A lifting frame made of folded sheet has open corners. In each one I want a block that ties the two walls, holds a guide pin below and docks the frame when it is fully raised.

Zero is the floor's top, on the guide pin's axis.
- Both walls stand 15 mm from the axis; the folds have a 2.5 mm inside radius. Each wall has a countersunk hole for an M3 × 8 screw, 24.5 mm up and 10 mm to the side of the axis that faces away from the corner.
- The guide pin hangs under the floor, on an M6 × 25 cap screw from above (head 10 mm wide, 6 mm high).
- Raised, the block's top must meet a rubber buffer, 32 mm across, at 42.5 mm. The buffer then gives up to 8 mm.
- From the buffer's middle a fixed pin, 17 mm thick with a tapered tip, reaches 18 mm further down.

The hoist presses each corner up with about 220 N. While the robot drives, the frame should not rattle by more than 1 mm. 4,000 a year.

The walls are 15 mm from the axis on two sides, so 30 mm square bar fits the corner as it comes. I use aluminium, sawn to 42.5 mm to meet the buffer, then milled and drilled.

The dock bore is 18 mm, 0.5 mm a side round the fixed pin, with its mouth opened to 21 mm as a lead-in. Its depth follows from the travel: the pin enters 18 mm, plus 8 mm when the buffer yields, and the M6 head takes 6 mm. A 33 mm bore leaves 1 mm. The 9.5 mm floor below it carries the guide pin's screw.

At the middle of a face the wall beside the bore is only 6 mm, too thin for a blind M3 thread. At 10 mm off the axis the 7 mm threads pass beside the bore.

The lower edges are chamfered 2 mm for the folds. The chamfer's edge still meets the last 0.05 mm of the curve, and the M6 screw beds it down.

The part in FreeCAD (millimetres):

```python
"""Corner block. Ties two walls of the gripper together and carries a guide pin. Its top meets a buffer, and its bore takes the dock pin."""

import FreeCAD as App
import Part
from FreeCAD import Vector

DECK_Z = 470
BUFFER = (13.5, 32, 32)  # ISO 10069-1: bore, diameter, height; it gives 8
DOCK_BORE = 18
GRIPPER_Z = 393
GRIPPER_T = 2.5
GRIPPER_FLOOR = GRIPPER_Z + GRIPPER_T
CORNER_BLOCK, CORNER_CHAMFER, CORNER_FLOOR, CORNER_SCREW = (30, DECK_Z - BUFFER[2] - GRIPPER_FLOOR), 2, 9.5, (10, 420)
PITCH = {3: 0.5, 4: 0.7, 5: 0.8, 6: 1, 8: 1.25, 16: 2}
CLEARANCE = {3: 3.4, 4: 4.5, 5: 5.5, 6: 6.6, 8: 9, 16: 17}
X, Y, Z = Vector(1, 0, 0), Vector(0, 1, 0), Vector(0, 0, 1)


def tapped(m, at, along, depth):
    """A blind thread is drilled four pitches deeper. Threads are plain, at their major diameter."""
    core = m / 2 - PITCH[m] / 2
    extra = 4 * PITCH[m]
    return [Part.makeCylinder(m / 2, depth, at, along),
            Part.makeCylinder(core, extra, at + along * depth, along),
            Part.makeCone(core, 0, 0.6 * core, at + along * (depth + extra), along)]


def clear(m, at, along, depth):
    return Part.makeCylinder(CLEARANCE[m] / 2, depth, at, along)


CORNER_HOLES = [clear(6, Vector(0, 0, 0), Z, CORNER_FLOOR)]
for out, other in ((X, Y), (Y, X)):
    at = out * (CORNER_BLOCK[0] / 2) - other * CORNER_SCREW[0] + Z * (CORNER_SCREW[1] - GRIPPER_FLOOR)
    CORNER_HOLES += tapped(3, at, out * -1, 7)
DOCK_LEAD = 1.5

side, height = CORNER_BLOCK
part = Part.makeBox(side, side, height, Vector(-side / 2, -side / 2, 0))
part = part.makeChamfer(CORNER_CHAMFER, [e for e in part.Edges if e.CenterOfMass.z < 0.001])

dock_bore = Part.makeCylinder(DOCK_BORE / 2, height - CORNER_FLOOR, Vector(0, 0, CORNER_FLOOR))
dock_lead = Part.makeCone(DOCK_BORE / 2, DOCK_BORE / 2 + DOCK_LEAD, DOCK_LEAD, Vector(0, 0, height - DOCK_LEAD))
for cutter in [dock_bore, dock_lead, *CORNER_HOLES]:
    part = part.cut(cutter)

result = part.removeSplitter()
Part.show(result)
```
